Twenty loose hexagon axles lie across a conveyor bed, and their ends stick out through the rails. I need one retainer per rail that stops them all from creeping out; 240 a year.

Measure from the bed's near end, the axle line and the outer face of the rail's web. The axles are 17.46 mm across flats and 748 mm long, and the two outer faces are 711.2 mm apart. Total end float should be 1 to 2 mm. Axles sit every 114.3 mm from 57.15 mm. The bed is 2,286 mm long.

The web has holes for 1/4 in bolts on the axle line at 114.3, 1,143 and 2,171.7 mm. Each bolt comes from inside the bed and screws into a tapped steel block, 19.05 mm square and 38.1 mm long, which we weld inside the retainer. The rail's flanges leave 42 mm of depth. At each end a nut needs a ring spanner, so keep 23 mm clear of the bed's ends.

The rollers thrust on the webs themselves; allow 100 N, from one axle at a time.

One long channel, toes against the web, closes over all the axle ends at once, so the axles need no threads, grooves or clips.

The float sets its depth. The axles stick out (748 - 711.2) / 2 = 18.4 mm each side. A bar channel 22.2 mm deep with a 3.2 mm wall is 19.05 mm deep inside, which leaves 1.3 mm in all. It is 31.75 mm wide, 25.4 inside, so the hexagons pass with about 4 mm above and below.

The longest span between bolts is 1,029 mm. There, 100 N at the middle gives 26 N m on 720 mm³, or 36 MPa, and bends the mild steel channel about 1 mm. The axle stays well inside its hole.

It is sawn to 2,235.2 mm, which keeps it 25.4 mm from each end of the bed and clear of the spanner. Three drilled 7.15 mm holes let the bolts pass.

The part in build123d (millimetres):

```python
"""Axle keeper. y runs along the bed. The origin is at the bed's mid-length, on the axle line and the channel's back; the toes meet the rail's web at x = KEEPER_DEPTH."""

from build123d import *

INCH = 25.4
ROLLERS = 20
ROLLER_PITCH = 4.5 * INCH
LENGTH = ROLLERS * ROLLER_PITCH
SCREW_HOLE = 7.15
KEEPER_W, KEEPER_DEPTH = 1.25 * INCH, 7 / 8 * INCH
KEEPER_WALL = INCH / 8
KEEPER_L = LENGTH - 2 * INCH  # leaves room for the nut at each end of the bed and a ring spanner
KEEPER_YS = (ROLLER_PITCH, LENGTH / 2, LENGTH - ROLLER_PITCH)


def channel_section(depth, flange, wall):
    """The back of the web lies on x = 0, its middle at the origin; the toes point to +x."""
    with BuildSketch(mode=Mode.PRIVATE) as section:
        Rectangle(flange, depth, align=(Align.MIN, Align.CENTER))
        with Locations((wall, 0)):
            Rectangle(flange, depth - 2 * wall, align=(Align.MIN, Align.CENTER), mode=Mode.SUBTRACT)
    return section.sketch


with BuildPart() as keeper:
    extrude(Plane.XZ * channel_section(KEEPER_W, KEEPER_DEPTH, KEEPER_WALL), amount=KEEPER_L / 2, both=True)
    with BuildSketch(Plane.YZ):
        with Locations(*[(y - LENGTH / 2, 0) for y in KEEPER_YS]):
            Circle(SCREW_HOLE / 2)
    extrude(amount=KEEPER_WALL, mode=Mode.SUBTRACT)

result = keeper.part
```
